This cover carries a bench mixer's motor and mains parts, under 230 N turning at 2,400 rpm, spills and ethanol wiping; 1,000 a year. From the motor's axis at the base plate's top (x right, y back, z up), M4 screws rise at (±178, ±45) and (0/±65, 80); the motor hangs from z 85 by M4 screws on a 47 mm square, with a 25 mm pilot 4 mm high; four 16 mm columns at (±135, ±71) circle by 1.8 mm; 22 mm posts at (±175, 0) have blocks out to x ±190, with M6 bolts at y ±20, z 75; a separate front takes M5 screws at (0/±135, -94); cable mounts need M4 studs at (-55, -32) and (10, 63). In the rear, at (x, z), sit a 28 x 32 mm inlet at (75, 44) with M3 screws 40 mm apart, a 1.6 kg transformer at (-72, 44) on M4 studs 90 mm apart, and an earth stud at (35, 68).

One 2 mm steel sheet, laser cut and folded, makes deck, sides and rear without a mould, which suits 1,000 a year. Steel can also be earthed round the mains parts. All bends share a 2 mm inside radius. The 25 mm post holes end only 190 - 187.5 = 2.5 mm from the side walls' inner faces, and the two rear column holes 92 - 87 = 5 mm from the rear wall's, where 2 x 2 + 2 = 6 mm is needed: cut in the flat sheet, they would be pulled out of shape in folding. At these four places the laser cuts only 6 mm pilot holes, which are opened with 25 and 32 mm hole saws after folding. The model shows the finished housing, with all four holes at full size; the flat pattern for the laser takes the pilot holes instead. The side walls' M6 holes end 85 - 78.3 = 6.7 mm below the deck's underside, and can be lasered to size.

The outside width is 384 mm, so the side walls' inner faces meet the post blocks at x ±190. The deck's top is at z 87, which puts its underside on the motor's seat. The pilot then stands 2 mm above the deck, out of a shallow spill.

Flanges 22 mm wide turn in at the bottom and hold clinch nuts for the screws from below. The side flanges are notched 28 mm wide, 3 mm clear of each side of a post.

The columns pass through 32 mm holes: 16 - 8 - 1.8 = 6.2 mm stays free all round. Nothing seals these holes, so spills must be tested. The rear wall ends 0.5 mm inside each side wall, which closes the corners without welding.

The model, in CadQuery:

```python
"""Housing."""

import cadquery as cq

CLEAR = {3: 3.4, 4: 4.5, 5: 5.5, 6: 6.6}  # clearance holes by screw size
CLINCH = {3: (4.2, 6.3, 1.5), 4: (5.4, 7.9, 2), 5: (6.4, 8.7, 2)}  # clinch nuts: shank, body, height
FOOT_H = 10
BASE_T = 12
BASE_Z = FOOT_H + BASE_T
SIDE_SCREWS = [(x, y) for x in (-178, 178) for y in (-45, 45)]
REAR_SCREWS = [(x, 80) for x in (-65, 0, 65)]
WIDTH, DECK_FRONT, REAR, HEIGHT, SHEET = 384, -102, 94, 87, 2
DECK_Z = BASE_Z + HEIGHT
SEAM = 0.5
FLANGE, FLANGE_W, POST_NOTCH = 22, 150, 28
DECK_SCREWS = [(x, -94) for x in (-135, 0, 135)]
SPACER_HOLE, POST_HOLE = 32, 25  # the rear two spacer holes and both post holes are sawn after folding, from 6 mm pilot holes
BOLT_Y, BOLT_Z = 20, DECK_Z - 12
INLET_X = 75
INLET_Z = 66
INLET_CUT = (28.5, 32.5)
INLET_PITCH = 40
TRAFO_X = -72
TRAFO_Z = 66
TRAFO_PITCH = 90
EARTH_X = 35
EARTH_Z = 90
INLET_SCREWS = [(INLET_X + s * INLET_PITCH / 2, INLET_Z) for s in (-1, 1)]
STUDS = [(TRAFO_X - TRAFO_PITCH / 2, TRAFO_Z), (TRAFO_X + TRAFO_PITCH / 2, TRAFO_Z), (EARTH_X, EARTH_Z)]
TIE_STUDS = [(-55, -32), (10, 63)]
POST_X = 175
POSTS = [(-POST_X, 0), (POST_X, 0)]
MOTOR_PITCH = 47
MOTOR_PILOT = 25
MOTOR_SCREWS = [(x * MOTOR_PITCH / 2, y * MOTOR_PITCH / 2) for x in (-1, 1) for y in (-1, 1)]
SPACERS = [(x, y) for x in (-135, 135) for y in (-71, 71)]


def deck_holes():
    holes = cq.Workplane("XY")
    for places, d in (
        (SPACERS, SPACER_HOLE),
        (DECK_SCREWS, CLEAR[5]),
        (MOTOR_SCREWS, CLEAR[4]),
        (TIE_STUDS, 4),
        ([(0, 0)], MOTOR_PILOT + 0.3),
        (POSTS, POST_HOLE),
    ):
        holes = holes.add(
            cq.Workplane("XY", origin=(0, 0, HEIGHT)).pushPoints(places).circle(d / 2).extrude(-bend).vals()
        )
    return holes.combine()


def rear_holes():
    wall = cq.Workplane("XZ", origin=(0, REAR, -BASE_Z))
    inlet = wall.center(INLET_X, INLET_Z).rect(*INLET_CUT).extrude(SHEET).edges("|Y").fillet(1)
    screws = wall.pushPoints(INLET_SCREWS).circle(CLINCH[3][0] / 2).extrude(SHEET)
    studs = wall.pushPoints(STUDS).circle(2).extrude(SHEET)
    return inlet.union(screws).union(studs)


x, bend = WIDTH / 2, 2 * SHEET
depth = REAR - bend - DECK_FRONT
low = (True, False, False)

# Deck, side walls and side flanges
front = cq.Workplane("XY", origin=(0, DECK_FRONT, 0))
housing = (
    front.box(WIDTH, depth, HEIGHT, centered=low)
    .edges("|Y")
    .fillet(bend)
    .faces("|Y")
    .shell(-SHEET)
    .cut(front.box(WIDTH - 2 * FLANGE, depth, SHEET, centered=low))
)

# Bend from the deck into the rear wall
deck_bend = (
    cq.Workplane("YZ")
    .moveTo(0, HEIGHT)
    .lineTo(REAR - bend, HEIGHT)
    .tangentArcPoint((REAR, HEIGHT - bend), relative=False)
    .lineTo(REAR, HEIGHT / 2)
    .lineTo(REAR - SHEET, HEIGHT / 2)
    .lineTo(REAR - SHEET, HEIGHT - bend)
    .tangentArcPoint((REAR - bend, HEIGHT - SHEET), relative=False)
    .lineTo(0, HEIGHT - SHEET)
    .close()
    .extrude(x - bend, both=True)
)

# Rear flange
rear_flange = (
    cq.Workplane("YZ")
    .moveTo(REAR, HEIGHT / 2)
    .lineTo(REAR, bend)
    .tangentArcPoint((REAR - bend, 0), relative=False)
    .lineTo(REAR - FLANGE, 0)
    .lineTo(REAR - FLANGE, SHEET)
    .lineTo(REAR - bend, SHEET)
    .tangentArcPoint((REAR - SHEET, bend), relative=False)
    .lineTo(REAR - SHEET, HEIGHT / 2)
    .close()
    .extrude(FLANGE_W / 2, both=True)
)

rear = cq.Workplane("XY", origin=(0, REAR - SHEET, 0))
rear_wall = rear.box(WIDTH - 2 * (SHEET + SEAM), SHEET, HEIGHT - bend, centered=low).cut(
    rear.box(FLANGE_W + 2 * SHEET, SHEET, bend + SHEET, centered=low)  # bend relief
)

# The side walls close the corners over the rear wall's ends
corners = (
    cq.Workplane("XY", origin=(0, REAR - bend / 2, HEIGHT / 2))
    .pushPoints([(-(WIDTH - SHEET) / 2, 0), ((WIDTH - SHEET) / 2, 0)])
    .box(SHEET, bend, HEIGHT - 2 * bend)
)

housing = housing.union(deck_bend).union(rear_flange).union(rear_wall).union(corners)

housing = (
    housing.cut(deck_holes())
    .cut(cq.Workplane("XY").pushPoints(SIDE_SCREWS + REAR_SCREWS).circle(CLINCH[4][0] / 2).extrude(bend))
    .cut(cq.Workplane("XY").rect(WIDTH, POST_NOTCH).extrude(bend))
    .cut(rear_holes())
    .cut(
        cq.Workplane("YZ")
        .pushPoints([(-BOLT_Y, BOLT_Z - BASE_Z), (BOLT_Y, BOLT_Z - BASE_Z)])
        .circle(CLEAR[6] / 2)
        .extrude(x, both=True)
    )
)

result = housing
```
